- What it does: a smooth cylinder under the rotor of a turbomolecular pump. Its outer surface drags gas along the spiral grooves of a fixed ring.
- Speed: 30,000 rpm, in vacuum; the gases pumped are nitrogen, argon, helium and hydrogen. The rotor may reach 120 °C.
- Rotor: aluminium, with a skirt open downward, 213.1 mm inside and 10 mm deep. The closed end of this skirt is the datum; the sleeve hangs from it.
- Grooved ring: bore 215.2 mm, from 14 to 95 mm below the datum. At full speed the gap should be 0.5 to 1 mm.
- Inside: a fixed column foot, 156 mm across, from 78 mm below the datum downward.
- Floor: 111 mm below the datum.
- If power fails, the rotor may drop 0.15 mm sideways at full speed; the sleeve must not touch then.
- It is balanced together with the rotor.
- 400 are needed a year.

A spinning ring is stressed by its own mass, whatever its wall. At the mean radius of 105.5 mm the speed is 331 m/s. Aluminium would carry 2,810 × 331² = 308 MPa along the whole length, while hot. Glass fibre wound round the axis is lighter: 2,000 × 331² = 219 MPa, a small part of its strength along the fibre.

- **Shape:** a plain tube, 213 mm outside and 85 mm long, turned from wound tube so that it runs true.
- **Wall:** 2 mm. More would not lower the stress; it would only add mass and press harder on the skirt.
- **Joint:** the top 10 mm is bonded inside the skirt, with 0.05 mm for glue. The sleeve stretches more than the aluminium, so speed presses it home. Fitted outside the skirt, it would lift off.
- **Gap:** the radius grows by an estimated 0.6 mm. The 1.1 mm gap at rest becomes about 0.5 mm, and a 0.15 mm drop still leaves it clear.

The model, in build123d:

```python
"""Drag sleeve. Its lower end is at z = 0; the datum, the closed end of the rotor's skirt, is at z = 85.

Only the section "drag_sleeve" is built. The other sections, and the sizes and comments that go with them, belong to other turned parts of the pump.
"""

from math import dist, radians, tan
from build123d import *

EDGE = 0.5  # chamfer on turned edges
SLIP = 0.025  # radial play of bonded seats
REGISTER = 0.01  # radial play of the registers between sensors and touchdown bearings
SHRINK = 0.03  # radial interference of the rings on the shaft; seats and bores are ground
TOP_Z, FLANGE_R, FLANGE_T, INLET_R = 411.5, 167.5, 16, 130.5
BARREL_R, NECK_Z, BORE_R, WELD_SEAT, WELD_VEE = 149, 372, 142.5, 2, 3
NECK_R, NECK_BORE_R, SHOULDER_Z = 143, 138.5, 370
JOINT_Z, FOOT_T = 155, 16  # the foot seats on the base; its screws are A4-80, at 9 Nm
FLANGE_Z = TOP_Z - FLANGE_T
BARREL_Z, STACK_TOP_Z = JOINT_Z + FOOT_T - WELD_SEAT, FLANGE_Z + WELD_SEAT
ROTOR_Z = 248
DISC_Z = 258
DISC_R = 109
SKIRT_R = 108
BELL_Z = 305.5
CROWN_R = 46
HUB_Z = 322
PILOT_R = 14
PILOT_SEAT = 8
SLEEVE_Z, SLEEVE_R, SLEEVE_T = 173, 106.5, 2  # glass fibre grows more than the rotor, so it sits inside the skirt and speed presses it home
LOW_ROW, MID_ROW, SECOND_ROW, FIRST_ROW = (6, 81.5, 32), (6, 81.5, 40), (8.5, 62.5, 40), (8.5, 60, 40)
STATOR_Z = [266.5, 282.5, 298.5, 314.5, 333.5, 358]
STATOR_ROWS = [LOW_ROW, LOW_ROW, MID_ROW, MID_ROW, SECOND_ROW, FIRST_ROW]
SHROUD_R, RIM_R, STACK_R, STEP, RIM_PLAY = 131, 138, 142, 2, 0.05
SPACER_Z = [z + row[0] for z, row in zip(STATOR_Z, STATOR_ROWS)]
STACK_RING, STACK_GAP, STACK_REBATE = (266, 4), 0.5, 2.7  # an O-ring presses the stack down with about 4 kN and takes up its growth
SPACER_H = [top - z for z, top in zip(SPACER_Z, STATOR_Z[1:] + [STACK_TOP_Z - STACK_GAP])]
DRAG_Z, DRAG_H, DRAG_GAP = 163, 99, 1.1  # at full speed the sleeve grows 0.6 and leaves a gap of 0.5
DRAG_R = SLEEVE_R + DRAG_GAP
BASE_Z, BASE_R = 93, 160
SPIGOT_Z, SPIGOT_R, SPIGOT_BORE_R = 168, BORE_R - 0.1, 133
GLAND_Z = 159
GLAND_W = 4
GLAND_R = BORE_R - 2.3
CHANNEL_Z = 147
BOSS_Z = 158
BOSS_R = 65
LIP_R = 21
RELIEF_Z, RELIEF_R, WELL_Z, WELL_R = 104, 125, 109.3, 66
COVER_Z = 88
COVER_T = 8
COVER_R = 150
EXHAUST_END = 181
EXHAUST_FLAT = 157.5
KF_R, KF_RIM, KF_RECESS_R, KF_RECESS, KF_TAPER, KF_TUBE_R, KF_BORE_R = 27.5, 3, 20.6, 2.5, 15, 22, 19
STUB_L = EXHAUST_END - EXHAUST_FLAT
STUB_PLATE = 54
STUB_T = 5
COLUMN_R, COLUMN_BORE_R, COLUMN_FOOT_R, COLUMN_FOOT_Z, ROOM_Z, BELL_GAP = 65, 49, 78, 180, 162, 2.5
UPPER_BEARING, UPPER_BEARING_Z = (60, 85, 13), 304
LOWER_BEARING, LOWER_BEARING_Z = (25, 47, 12), 130
CAP_Z, CAP_TOP_Z, CAP_SEAT_R, CAP_LIP_R, CAP_ROOM = 300, HUB_Z - BELL_GAP, 52, 39.5, 0.7  # room for the scatter in height of the laminated cores
CAP_LIP_Z = UPPER_BEARING_Z + UPPER_BEARING[2] + CAP_ROOM
RETAINER_H, SENSOR_H, SHORT_RING, LONG_RING, UPPER_H, MOTOR_H, LOWER_H = 8, 8, 6, 18.5, 22, 32, 14
RETAINER_Z = UPPER_BEARING_Z - RETAINER_H
UPPER_Z = RETAINER_Z - SENSOR_H - SHORT_RING - UPPER_H
MOTOR_Z = UPPER_Z - LONG_RING - MOTOR_H
LOWER_Z = MOTOR_Z - LONG_RING - LOWER_H
RING_R = COLUMN_BORE_R - SLIP
RING_BORE_R = 46
TOUCH, TOUCH_AXIAL, THRUST_GAP = 0.15, 0.2, 0.5  # play in the touchdown bearings; magnetic gap
JOURNAL_R, SHAFT_R, MAGNET_R, TARGET_H, OVERHANG = UPPER_BEARING[0] / 2 - TOUCH, 23, 25.5, 14, 1
SHAFT_SLEEVE_H = LONG_RING - OVERHANG
HEAD_Z = UPPER_Z + UPPER_H + OVERHANG + TARGET_H
SHAFT_Z = 109
COLLAR_R = 15
SEAT_R = 9
NUT_D = 16
THRUST_Z, THRUST_T, THRUST_R = 118.5, 5, 41
PAIR_TOP_Z = LOWER_BEARING_Z + 2 * LOWER_BEARING[2]
YOKE_GAP = 0.3  # the yokes stand clear of the base, so their screws clamp the lower bearings against its lip
YOKE_R, YOKE_BORE_R, YOKE_NECK_R, YOKE_TOP_Z, YOKE_Z, YOKE_FLANGE_R, YOKE_FLANGE_T = 45, 20, 28, 144, 104, 55, 5
LOWER_POLE_Z, UPPER_POLE_Z = THRUST_Z - THRUST_GAP, THRUST_Z + THRUST_T + THRUST_GAP
CARRIER_R = 30
CARRIER_T = 4
CARRIER_BOSS = 3


def lowered(z, *points):
    return [(p[0], p[1] - z, *p[2:]) for p in points]


def ring(bore, outside, height):
    return [(bore, 0), (outside, 0), (outside, height), (bore, height)]


def spacer_section(row):
    """The skirt goes round the stator's rim and centres on the step of the ring below."""
    height, skirt = SPACER_H[row], STATOR_ROWS[row][0] + STEP
    return [(SHROUD_R, 0), (RIM_R + RIM_PLAY, 0), (RIM_R + RIM_PLAY, -skirt), (STACK_R, -skirt), (STACK_R, height - STEP - EDGE),
            (RIM_R, height - STEP - EDGE), (RIM_R, height), (SHROUD_R, height)]


def top_spacer_section():
    """It steps in under the casing's neck, and has a rebate for the O-ring."""
    height, rebate = SPACER_H[-1], STACK_RING[0] / 2
    return spacer_section(-1)[:4] + [(STACK_R, 0), (RIM_R, SHOULDER_Z - STACK_GAP - SPACER_Z[-1]), (RIM_R, height - STACK_REBATE), (rebate, height - STACK_REBATE), (rebate, height), (SHROUD_R, height)]


KF_BACK = STUB_L - KF_RIM - (KF_R - KF_TUBE_R) * tan(radians(KF_TAPER))
SECTION = {
    "inlet_flange": [(INLET_R, WELD_SEAT), (NECK_R + SLIP, WELD_SEAT), (NECK_R + SLIP, 0), (FLANGE_R, 0, 1), (FLANGE_R, FLANGE_T, 1), (INLET_R, FLANGE_T)],
    "barrel": lowered(BARREL_Z, (BORE_R, BARREL_Z, 1.5 * WELD_VEE), (BARREL_R, BARREL_Z), (BARREL_R, NECK_Z), (NECK_R, NECK_Z + 2), (NECK_R, STACK_TOP_Z),
                      (NECK_BORE_R, STACK_TOP_Z, WELD_VEE), (NECK_BORE_R, SHOULDER_Z, 0), (BORE_R, SHOULDER_Z)),
    "foot_flange": [(BORE_R + 1, 0), (BASE_R, 0), (BASE_R, FOOT_T), (BARREL_R + SLIP, FOOT_T, 0.3), (BARREL_R + SLIP, FOOT_T - WELD_SEAT),
                    (BORE_R, FOOT_T - WELD_SEAT, WELD_VEE / 2), (BORE_R, 2.5)],
    "drag_sleeve": ring(SLEEVE_R - SLEEVE_T, SLEEVE_R, DISC_Z - SLEEVE_Z),
    "drag_stator": lowered(DRAG_Z, (DRAG_R, DRAG_Z, 0), (SPIGOT_BORE_R - 2 * SLIP, DRAG_Z), (SPIGOT_BORE_R - 2 * SLIP, SPIGOT_Z), (STACK_R, SPIGOT_Z),
                           (STACK_R, STATOR_Z[0] - STEP - EDGE), (RIM_R, STATOR_Z[0] - STEP - EDGE), (RIM_R, STATOR_Z[0]), (SHROUD_R, STATOR_Z[0]),
                           (SHROUD_R - 8, DRAG_Z + DRAG_H), (DISC_R + DRAG_GAP, DRAG_Z + DRAG_H, 0), (SKIRT_R + DRAG_GAP, ROTOR_Z - 2), (DRAG_R, ROTOR_Z - 4)),
    "base": lowered(BASE_Z, (COVER_R + EDGE, BASE_Z), (BASE_R, BASE_Z), (BASE_R, JOINT_Z), (SPIGOT_R, JOINT_Z), (SPIGOT_R, GLAND_Z, 0), (GLAND_R, GLAND_Z),
                    (GLAND_R, GLAND_Z + GLAND_W), (SPIGOT_R, GLAND_Z + GLAND_W, 0), (SPIGOT_R, SPIGOT_Z), (SPIGOT_BORE_R, SPIGOT_Z), (SPIGOT_BORE_R, BOSS_Z),
                    (LIP_R, BOSS_Z), (LIP_R, PAIR_TOP_Z), (YOKE_NECK_R + EDGE, PAIR_TOP_Z), (YOKE_NECK_R + EDGE, YOKE_TOP_Z + YOKE_GAP), (YOKE_R, YOKE_TOP_Z + YOKE_GAP),
                    (YOKE_R, WELL_Z), (WELL_R, WELL_Z), (WELL_R, RELIEF_Z), (RELIEF_R, RELIEF_Z), (RELIEF_R, COVER_Z + COVER_T), (COVER_R + EDGE, COVER_Z + COVER_T)),
    "column": lowered(CHANNEL_Z, (BOSS_R + REGISTER, CHANNEL_Z), (COLUMN_FOOT_R, CHANNEL_Z), (COLUMN_FOOT_R, COLUMN_FOOT_Z), (COLUMN_R, COLUMN_FOOT_Z), (COLUMN_R, CAP_Z),
                      (CAP_SEAT_R - REGISTER, CAP_Z), (CAP_SEAT_R - REGISTER, CAP_Z + 3), (COLUMN_BORE_R, CAP_Z + 3), (COLUMN_BORE_R, LOWER_Z), (RING_BORE_R, LOWER_Z),
                      (RING_BORE_R, LOWER_Z - SHORT_RING), (COLUMN_BORE_R, LOWER_Z - SHORT_RING), (COLUMN_BORE_R, ROOM_Z), (BOSS_R + REGISTER, ROOM_Z)),
    "bearing_cap": lowered(CAP_Z, (CAP_SEAT_R, CAP_Z), (COLUMN_R, CAP_Z), (COLUMN_R, BELL_Z - 2), (CROWN_R - 1, CAP_TOP_Z), (CAP_LIP_R, CAP_TOP_Z), (CAP_LIP_R, CAP_LIP_Z),
                           (UPPER_BEARING[1] / 2, CAP_LIP_Z), (UPPER_BEARING[1] / 2, UPPER_BEARING_Z + CAP_ROOM), (CAP_SEAT_R, UPPER_BEARING_Z + CAP_ROOM)),
    "shaft": lowered(SHAFT_Z, (0, SHAFT_Z), (NUT_D / 2, SHAFT_Z, 1), (NUT_D / 2, THRUST_Z + 3), (SEAT_R - 0.01, THRUST_Z + 3, 0.3), (SEAT_R - 0.01, LOWER_BEARING_Z - TOUCH_AXIAL),
                     (LOWER_BEARING[0] / 2 - TOUCH, LOWER_BEARING_Z - TOUCH_AXIAL), (LOWER_BEARING[0] / 2 - TOUCH, PAIR_TOP_Z + TOUCH_AXIAL),
                     (COLLAR_R, PAIR_TOP_Z + TOUCH_AXIAL), (COLLAR_R, ROOM_Z - 1), (SHAFT_R, ROOM_Z - 1, 1), (SHAFT_R, HEAD_Z), (JOURNAL_R, HEAD_Z), (JOURNAL_R, HUB_Z),
                     (PILOT_R, HUB_Z), (PILOT_R, HUB_Z - PILOT_SEAT), (0, HUB_Z - PILOT_SEAT)),
    "target_ring": ring(SHAFT_R - SHRINK, JOURNAL_R, TARGET_H),
    "shaft_sleeve": ring(SHAFT_R - SHRINK, JOURNAL_R, SHAFT_SLEEVE_H),
    "magnet_jacket": ring(MAGNET_R - SHRINK, JOURNAL_R, MOTOR_H),
    "thrust_disc": lowered(THRUST_Z, (SEAT_R, THRUST_Z), (THRUST_R, THRUST_Z), (THRUST_R, THRUST_Z + THRUST_T), (COLLAR_R, THRUST_Z + THRUST_T),
                           (COLLAR_R, LOWER_BEARING_Z - TOUCH_AXIAL), (SEAT_R, LOWER_BEARING_Z - TOUCH_AXIAL)),
    "target_nut": ring(NUT_D / 2, COLLAR_R, THRUST_Z - SHAFT_Z),
    "upper_yoke": lowered(UPPER_POLE_Z, (YOKE_BORE_R, UPPER_POLE_Z), (YOKE_R - REGISTER, UPPER_POLE_Z), (YOKE_R - REGISTER, YOKE_TOP_Z), (YOKE_NECK_R, YOKE_TOP_Z),
                          (YOKE_NECK_R, PAIR_TOP_Z - EDGE), (LOWER_BEARING[1] / 2, PAIR_TOP_Z - EDGE), (LOWER_BEARING[1] / 2, LOWER_BEARING_Z), (YOKE_BORE_R, LOWER_BEARING_Z)),
    "lower_yoke": [(YOKE_BORE_R, 0), (YOKE_FLANGE_R, 0), (YOKE_FLANGE_R, YOKE_FLANGE_T), (YOKE_R - 2 * SLIP, YOKE_FLANGE_T), (YOKE_R - 2 * SLIP, LOWER_POLE_Z - YOKE_Z),
                   (YOKE_BORE_R, LOWER_POLE_Z - YOKE_Z)],
    "yoke_spacer": ring(THRUST_R + 1, YOKE_R - 2 * SLIP, UPPER_POLE_Z - LOWER_POLE_Z),
    "sensor_carrier": [(0, 0), (CARRIER_R, 0), (CARRIER_R, CARRIER_T), (YOKE_BORE_R - SLIP, CARRIER_T), (YOKE_BORE_R - SLIP, CARRIER_T + CARRIER_BOSS), (0, CARRIER_T + CARRIER_BOSS)],
    "bearing_retainer": ring(CAP_LIP_R, RING_R, RETAINER_H),
    "short_ring": ring(RING_BORE_R, RING_R, SHORT_RING),
    "long_ring": ring(RING_BORE_R, RING_R, LONG_RING),
    "exhaust_stub": [(KF_BORE_R, 0), (STUB_PLATE * 0.7, 0, 0), (STUB_PLATE * 0.7, STUB_T, 0), (KF_TUBE_R, STUB_T), (KF_TUBE_R, KF_BACK), (KF_R, STUB_L - KF_RIM),
                     (KF_R, STUB_L, 0.2), (KF_RECESS_R, STUB_L, 0.2), (KF_RECESS_R, STUB_L - KF_RECESS), (KF_BORE_R, STUB_L - KF_RECESS)],
    "low_spacer": spacer_section(0), "vented_spacer": spacer_section(3), "high_spacer": spacer_section(4), "top_spacer": top_spacer_section(),
}


def chamfered(section):
    """The section's points, with its square outer corners broken."""
    points = []
    for a, b, c in zip(section[-1:] + section[:-1], section, section[1:] + section[:1]):
        back, on = [[(p[k] - b[k]) / dist(p[:2], b[:2]) for k in (0, 1)] for p in (a, c)]
        square = b[0] > 0 and on[0] * back[1] - on[1] * back[0] > 0.999
        size = b[2] if len(b) > 2 else EDGE * square
        points += [(b[0] + size * way[0], b[1] + size * way[1]) for way in (back, on)] if size else [b[:2]]
    return points


section = SECTION["drag_sleeve"]

with BuildPart() as piece:
    with BuildSketch(Plane.XZ):
        Polygon(*chamfered(section), align=None)
    revolve(axis=Axis.Z)

result = piece.part
```
